The front head closes the lower end of a press cylinder and lets in the air that lifts the ram. Heights are from the flange it stands on, which is 96 mm wide.

A 35 mm ram passes up the axis. Its guide bush has a collar, 57.96 mm across and 8 mm high, that lies on the flange and carries an O-ring round its rim. The collar must be enclosed and sealed, but not clamped. The cylinder barrel, 63 mm inside and 73 mm outside, stands 30 mm above the flange and has to be centred and sealed with a 58 x 3 O-ring.

The piston must stop 10 mm above the barrel's foot. On an empty stroke it lands there with up to 35 kN. Four 11.1 mm tie rods, on a square of 75 mm, clamp the stack with about 70 kN. Air at up to 7 bar, damp and oily, comes from the left through a G1/4 fitting. Plan for 300 a year.

The tie rods set the outline: a 94 mm square with four 12 mm holes. The square is milled from C45, the round features are turned, and zinc plating protects it from damp air.

A spigot 10 mm high centres the barrel, carries the O-ring, and is also the piston's lower stop. It is weakest at the O-ring groove, a ring 58 mm outside and 44 mm inside: 35,000 / 1,122 = 31 N/mm2.

The bush's seat is 8.15 mm deep, 0.15 more than the collar. The tie rods therefore press the head onto the flange and never load the bush. The seat's mouth is tapered, so the collar's O-ring enters without being cut.

The G1/4 port on the left leads through an 8 mm drilling into the 44 mm bore. That bore leaves 4.5 mm all round the ram, and the air rises there to the piston.

CAD program (CadQuery, mm):

```python
"""Front head."""

import math
import cadquery as cq

G14_D, G14_PITCH, G14_CORE = 13.157, 1.337, 11.8  # major diameter, pitch, tap drill
PORT_DEPTH = 12.5
PORT_RUN_OUT = 1.6  # pitches of drilled hole under a blind thread
LOCATING = 0.04  # comes off a spigot
HEAD_W, HEAD_CORNER = 94, 3
HEAD_T = 30
WORK_BORE = 63
TIE_PITCH = 75
TIE_HOLE = 12
SEAL_LEAD = 1.5
LEAD_ANGLE = 20
AIR_DRILL = 8
SPIGOT_H, SPIGOT_LEAD = 10, 1
CORD_GROOVE_W = 4
CORD_GROOVE_DEEP = 2.5
RAM_D = 35
BUSH_COLLAR_D = 58
BUSH_COLLAR_H = 8
BUSH_SEAT_H = BUSH_COLLAR_H + 0.15  # the tie rods clamp the head onto the flange, and never the collar
HEAD_ROOM_D = 44


def lead_width(length):
    """How much a seal's lead-in of this length opens, a side."""
    return length * math.tan(math.radians(LEAD_ANGLE))


def drill(at, d, depth):
    """A hole along +X that ends in the point of a 118 degree drill."""
    return (
        cq.Workplane("XY", origin=at)
        .polyline([(0, 0), (0, d / 2), (depth, d / 2), (depth + 0.3 * d, 0)])
        .close()
        .revolve(360, (0, 0), (1, 0))
    )


def port(at):
    """ISO 228 G1/4 port."""
    thread = cq.Workplane("YZ", origin=at).circle(G14_D / 2).extrude(PORT_DEPTH)
    return drill(at, G14_CORE, PORT_DEPTH + PORT_RUN_OUT * G14_PITCH).union(thread)


def spigot(barrel_bore, z):
    """Centres a barrel, and carries the O-ring that seals it."""
    groove = (
        cq.Workplane("XY", origin=(0, 0, z + (SPIGOT_H - CORD_GROOVE_W) / 2))
        .circle((barrel_bore + 1) / 2)
        .circle(barrel_bore / 2 - CORD_GROOVE_DEEP)
        .extrude(CORD_GROOVE_W)
    )
    return (
        cq.Workplane("XY", origin=(0, 0, z))
        .circle((barrel_bore - LOCATING) / 2)
        .extrude(SPIGOT_H)
        .faces(">Z")
        .edges()
        .chamfer(SPIGOT_LEAD)
        .cut(groove)
    )


def head_blank(thickness):
    """The square of the cylinder's heads, with the holes of the tie rods."""
    ties = (
        cq.Workplane("XY")
        .rarray(TIE_PITCH, TIE_PITCH, 2, 2)
        .circle(TIE_HOLE / 2)
        .extrude(thickness)
    )
    return (
        cq.Workplane("XY")
        .box(HEAD_W, HEAD_W, thickness, centered=(True, True, False))
        .edges("|Z")
        .chamfer(HEAD_CORNER)
        .cut(ties)
    )


# return air rises round the ram
head_room = cq.Workplane("XY").circle(HEAD_ROOM_D / 2).extrude(HEAD_T + SPIGOT_H)

# the seat of the bush's collar, with the lead-in at its mouth
bush_seat = (
    cq.Workplane("XZ")
    .polyline([
        (0, 0),
        (BUSH_COLLAR_D / 2 + lead_width(SEAL_LEAD), 0),
        (BUSH_COLLAR_D / 2, SEAL_LEAD),
        (BUSH_COLLAR_D / 2, BUSH_SEAT_H),
        (0, BUSH_SEAT_H),
    ])
    .close()
    .revolve(360, (0, 0), (0, 1))
)

air_inlet = (-HEAD_W / 2, 0, HEAD_T / 2)

result = (
    head_blank(HEAD_T)
    .union(spigot(WORK_BORE, HEAD_T))
    .cut(head_room)
    .cut(bush_seat)
    .cut(port(air_inlet))
    .cut(drill(air_inlet, AIR_DRILL, (HEAD_W - RAM_D) / 2))
)
```
